Body for a robot's wrist joint, 6,000 a year. Datum: where the joint's axis (plus toward the cap) crosses the side port's axis.

On the joint's axis:
- Gear unit, 70 mm across, from −47 to −23.5 mm; eight M3 screws on a 64 mm circle.
- Next link, turned by the gear: its rubber band, 77 mm across, starts at −49.4 mm, and its greased lip runs on this body's end face as a seal.
- Shaft seal and front bearing, both 26 mm outside, between −29 and −17.8 mm; the seal goes in from the gear's side.
- Stator, 55 mm across, bonded from −15.3 to −4.3 mm; its windings project 4 mm at each end.
- End shield: 55 mm pilot, seated at +7.4 mm; four M3 posts on a 61 mm circle.
- Cap: 77 mm across, on a rim that rises at 20° toward the side port and crosses the axis at +25 mm.

Side port, at 46.3 mm: a 66 mm spigot with eight radial M3 screws and a 3 mm pin, under a band 77 mm across and 8 wide.

Wires pass from port to cap. Peak torque is 28 N m, 43 when the brake slips. The motor's heat leaves through this body.

Two crossing barrels with rooms inside would waste most of a billet. The housing is gravity die-cast in A356-T6, which also conducts the motor's heat, and only its seats, ends and holes are machined.

The barrel is 77 mm across with 3.2 mm walls, and blends into the side branch with R7. A bulkhead separates the greased gear from the motor. Its hub reaches into the gear unit and has one straight 26 mm bore for both seal and bearing. A snap ring groove provides the bearing's shoulder, so this bore and the gear's pilot can be cut in one chucking and run true to each other.

The stator sits in an inner sleeve, 2.5 mm thick. Between sleeve and outer wall 5.3 mm stays free for wires, and ribs bridge it where the gear's screws and the posts need metal.

The end face is cut square and the cap's rim at 20°. The side port gets its bore, countersunk holes and pin seat.

The part in CadQuery (millimetres):

```python
"""Small housing."""

import math
import cadquery as cq

PITCH = 0.5
CLEAR = 3.4
SUNK_HEAD = 2.24  # ISO 10642: head diameter over thread diameter
LEAD = 0.5  # lead-in chamfers
PRESS = 0.015
BEARING_FIT = 0.006
STOCK = 1.5  # machining stock on the castings
RIM_SLANT = 20
WASHER = 1
STAR = 1
STAR_ROOM = 1.5  # between the motor and the star, for the dropped pin's tip
SHAFT_SEAL = 5
SNAP_GROOVE = 0.6
SHIELD_PILOT, EAR = 2, 8

r, out, side, band, rim, blend, post_r = 38.5, 53.4, 46.3, 8, 25, 7, 30.5
wall, port_wall, hub_r, sleeve_r = 3.2, 3.2, 16, 30
gear_r, ring_face, gear_length, gear_rim = 35, -47, 23.5, 14  # size 14 gear
gear_circle, screws, screw, gear_screw = 32, 8, 3, 20
ring_r = 26
bearing_r, bearing_w = 26 / 2, 5
clip_w = 1.2
stator_r, stack, winding = 27.5, 11, 4

branch_r = r - 0.4
end = band / 2 - out
gear_seat = ring_face + gear_length
gear_face = gear_seat - gear_rim
deck = gear_seat + wall
stack_0 = deck + 1 + winding
stack_1 = stack_0 + stack
hub_top = stack_0 - 2.5
front = hub_top - bearing_w
seal = front - clip_w - SHAFT_SEAL
star = stack_1 + STAR_ROOM + winding  # the large star turns inside the end winding
clip = star + STAR + WASHER
rear = clip + clip_w + 1.5
sleeve_top = rear + SHIELD_PILOT - LEAD

BAND_WALL = 1.5
PORT_BORE_R, PORT_DEPTH, PORT_SCREWS = 33, 4.1, 8
PORT_GAP, PORT_SINK = 0.25, 0.25
PORT_PIN = (3, 6)
PORT_PIN_AT = -1.5
UP = (True, True, False)


def to_axis(points):
    return [(0, points[0][1]), *points, (0, points[-1][1])]


def turned(points):
    """A half section of (radius, height) points, revolved about z."""
    return cq.Workplane("XZ").polyline(points).close().revolve(360, (0, 0, 0), (0, 1, 0))


def drill_depth(depth):
    return depth + 3 * PITCH


def tapped(d, depth):
    """A blind tapped hole from z = 0 downward."""
    core, bottom = round(d - PITCH + 0.01, 1) / 2, drill_depth(depth)
    return turned([(0, 0), (d / 2, 0), (d / 2, -depth), (core, -depth), (core, -bottom), (0, -bottom - 0.36 * core)])


def countersunk(d, depth):
    """A clearance hole for a countersunk head whose top lies at z = 0."""
    head, hole = SUNK_HEAD * d / 2, CLEAR / 2
    return turned(to_axis([(head + 1.3, 1.3), (hole, hole - head), (hole, -depth)]))


def outward(tool, radius, z, angle=0):
    """Places a tool on a cylinder about z; its own z points outward."""
    return tool.rotate((0, 0, 0), (0, 1, 0), 90).translate((radius, 0, z)).rotate((0, 0, 0), (0, 0, 1), angle)


def screwed_port():
    """What is machined off a casting to make a screwed port that opens toward +z."""
    seat, mouth = r - BAND_WALL, band / 2 - PORT_GAP
    screw_top = seat - PORT_SINK
    port = turned([
        (seat, mouth), (seat, -band / 2), (r + 3, -band / 2), (r + 3, 30), (0, 30), (0, -PORT_DEPTH),
        (PORT_BORE_R, -PORT_DEPTH), (PORT_BORE_R, mouth - LEAD), (PORT_BORE_R + LEAD, mouth)])
    for k in range(PORT_SCREWS):
        port = port.union(outward(countersunk(screw, 6), screw_top, 0, (k + 0.5) * 360 / PORT_SCREWS))
    d, length = PORT_PIN
    pin_hole = turned(to_axis([(d / 2 - PRESS, -length - 0.5), (d / 2 - PRESS, 0.5)]))
    return port.union(outward(pin_hole, screw_top, PORT_PIN_AT))


def tee():
    """The skin of a housing: barrel and side branch, blended, before their ends are cut."""
    branch = cq.Workplane("YZ").circle(branch_r).extrude(side + 25).rotate((0, 0, 0), (1, 0, 0), 90)
    return (
        cq.Workplane("XY")
        .cylinder(2 * out + 30, r)
        .rotate((0, 0, 0), (0, 0, 1), 180)
        .union(branch)
        .edges("%BSPLINE")
        .fillet(blend)
    )


gear_thread = gear_screw - (gear_seat - gear_face) + 2 * PITCH


def housing_room():
    """The cored inside: gear room, bulkhead with its hub, stator sleeve, ribs and the way to the side port."""
    inner, far, cast_top, pad = r - wall, out + 15, sleeve_top + STOCK, ring_r - 2
    eye, throat = bearing_r - STOCK, PORT_BORE_R - STOCK
    shoulder = side - band / 2
    branch = (
        cq.Workplane("YZ")
        .circle(branch_r - wall)
        .extrude(shoulder - port_wall)
        .union(cq.Workplane("YZ").circle(throat).extrude(side))
        .cut(cq.Workplane("XY", origin=(0, 0, gear_seat - wall)).rect(4 * far, 4 * far).extrude(-far))
        # the gear room's wall
        .cut(cq.Workplane("XY", origin=(0, 0, deck + 2.5)).circle(gear_r + wall).extrude(-far))
        .union(cq.Workplane("YZ", origin=(shoulder - 2, 0, 0)).circle(throat).extrude(side + 27 - shoulder))
        .cut(cq.Workplane("XY").cylinder(2 * far, sleeve_r + 1))
    )
    room = (
        turned(to_axis([
            (gear_r - STOCK, -far), (gear_r - STOCK, gear_seat - STOCK), (pad, gear_seat - STOCK), (pad, gear_seat),
            (hub_r, gear_seat), (hub_r, seal - STOCK), (eye, seal - STOCK), (eye, hub_top), (hub_r, hub_top),
            (hub_r, deck), (stator_r - STOCK, deck), (stator_r - STOCK, cast_top), (sleeve_r, cast_top), (sleeve_r, deck),
            (inner, deck), (inner, far)]))
        .edges("%CIRCLE")
        .filter(lambda e: abs(e.Center().z - deck) < 0.01)
        .fillet(2)
        .union(branch)
    )
    rib = inner + 1 - stator_r
    seat = cq.Workplane("XY", origin=(0, 0, gear_seat))
    screw_ribs = seat.polarArray(stator_r + rib / 2, 180 / screws, 360, screws).box(
        rib, 2 * screw + 1, drill_depth(gear_thread) + 3, centered=UP)
    post_ribs = seat.polarArray(stator_r + rib / 2, 45, 360, 4).box(rib, EAR, cast_top - gear_seat, centered=UP)
    # window for the motor's leads
    window = cq.Workplane("XY", origin=(-stator_r, 0, stack_1 - 1)).box(12, 10, rim, centered=UP)
    return room.cut(screw_ribs).cut(post_ribs).union(window)


# Pilot and seat of the gear unit, from the output end inward.
gear_bore = [(gear_r + LEAD, end), (gear_r, end + LEAD), (gear_r, gear_seat), (ring_r - 2.2, gear_seat)]

# The hub reaches into the flexspline. One through bore takes seal and front bearing, and is cut in the same chucking as the gear's pilot.
bore = bearing_r - BEARING_FIT
hub_bore = [(hub_r + 1, seal), (bore + LEAD, seal), (bore, seal + LEAD), (bore, hub_top - LEAD), (bore + 2 * LEAD, hub_top + LEAD)]

snap_groove = [(bearing_r + SNAP_GROOVE, front - clip_w), (bearing_r + SNAP_GROOVE, front + 0.1)]

# Seats of the end shield and the stator, from the cap's end inward.
reach = r - wall - 0.4
motor_bore = [(reach, sleeve_top + STOCK + 1), (reach, sleeve_top), (stator_r + LEAD, sleeve_top), (stator_r, sleeve_top - LEAD), (stator_r, stack_0)]

# The barrel's ends: square at the gear, slanted at the cap.
far = out + 15
slope = math.tan(math.radians(RIM_SLANT))
ends = (
    cq.Workplane("XZ")
    .polyline([(-far, end), (2 * far, end), (2 * far, rim + 2 * far * slope), (-far, rim - far * slope)])
    .close()
    .extrude(far, both=True)
)

# A side port's own frame: z points out of it, x toward the cap.
side_port = (
    screwed_port()
    .rotate((0, 0, 0), (0, 0, 1), 180)
    .rotate((0, 0, 0), (0, 1, 0), 90)
    .translate((side, 0, 0))
)

gear_hole = tapped(screw, gear_thread).rotate((0, 0, 0), (1, 0, 0), 180).val()
gear_holes = (
    cq.Workplane("XY", origin=(0, 0, gear_seat))
    .polarArray(gear_circle, 180 / screws, 360, screws)
    .eachpoint(lambda loc: gear_hole.moved(loc), True)
)
post_hole = tapped(3, 7.5).val()
post_holes = (
    cq.Workplane("XY", origin=(0, 0, sleeve_top))
    .polarArray(post_r, 45, 360, 4)
    .eachpoint(lambda loc: post_hole.moved(loc), True)
)

result = (
    tee()
    .intersect(ends)
    .cut(side_port)
    .cut(housing_room())
    .cut(turned(to_axis([*gear_bore, *hub_bore])))
    .cut(turned(to_axis(snap_groove)))
    .cut(turned(to_axis(motor_bore)))
    .cut(gear_holes)
    .cut(post_holes)
)
```
